When the toy car is turned over, its upright motor must not drop out of its seat. We need a piece under the roof that prevents this, and that also takes the tug when a child pulls on the battery leads.

Heights count down from the roof's underside. The motor's flat back is 9.3 mm below it, 20 mm across with flats 15 mm apart, facing the flanks. A round boss, 10 mm in diameter, rises 2 mm from its middle and must stay free. The motor's nose sits 1.6 mm deep in its seat.

The roof is a 2.5 mm board. You may pierce it, but a battery holder is stuck on top, so nothing may stand above it. The flanks are 20 mm either side of the motor's axis. Two leads, 1.4 mm thick, come through the roof 13.5 mm behind the axis, 15.5 mm to each side, and run forward. Make 30,000 a year, to be fitted by hand.

The motor may lift a little, but by less than the 1.6 mm that its nose is deep. A board hanging 8.7 mm below the roof leaves 0.6 mm, so the nose stays in and the board does not press on the motor in normal use.

It is 2.5 mm plywood, laser cut. Set across the car with its rear face 6 mm ahead of the axis, it passes the boss by 1 mm and still stands over the motor's back.

One tab, 7.5 mm wide, goes 2.5 mm up into the roof and ends flush, clear of the battery holder.

Two notches, 2.5 mm wide and 9 mm either side of the middle, open at the top edge. The leads are laid in before the board is pushed home, and the roof closes the notches. A knot in front of each cannot follow the lead back. The 28 mm width leaves 3.75 mm of wood outside each notch.

CAD program (build123d, mm):

```python
"""Motor keeper. Hangs from the roof and keeps the motor on its seat; each lead passes one of its notches.

Drawn flat: x runs across the car from the motor's axis, and y is the height above the floor that the car stands on. The roof's underside is at y = ROOF_Z.
"""

from build123d import *

PLY = 2.5
TAB = 7.5
LEAD_IN = 0.3
ROOF_Z = 68.3
MOTOR_L = 25.0
MOTOR_Z = 34.0  # front face
KEEPER_W = 28.0
KEEPER_GAP = 0.6
LEAD_NOTCH_Y, LEAD_NOTCH_Z = 9.0, ROOF_Z - 2.0
LOW = (Align.CENTER, Align.MIN)
HIGH = (Align.CENTER, Align.MAX)


def tab(length):
    """Runs along y, with a lead-in at both ends."""
    with BuildSketch(mode=Mode.PRIVATE) as outline:
        Rectangle(TAB, length)
        chamfer(outline.vertices(), LEAD_IN)
    return outline.sketch


low = MOTOR_Z + MOTOR_L + KEEPER_GAP
with BuildPart() as keeper:
    with BuildSketch():
        with Locations((0, ROOF_Z)):
            Rectangle(KEEPER_W, ROOF_Z - low, align=HIGH)
            add(tab(2 * PLY))
        with Locations((0, LEAD_NOTCH_Z)), GridLocations(2 * LEAD_NOTCH_Y, 0, 2, 1):
            Circle(PLY / 2, mode=Mode.SUBTRACT)
            Rectangle(PLY, ROOF_Z - LEAD_NOTCH_Z, align=LOW, mode=Mode.SUBTRACT)
    extrude(amount=PLY)

result = keeper.part
```
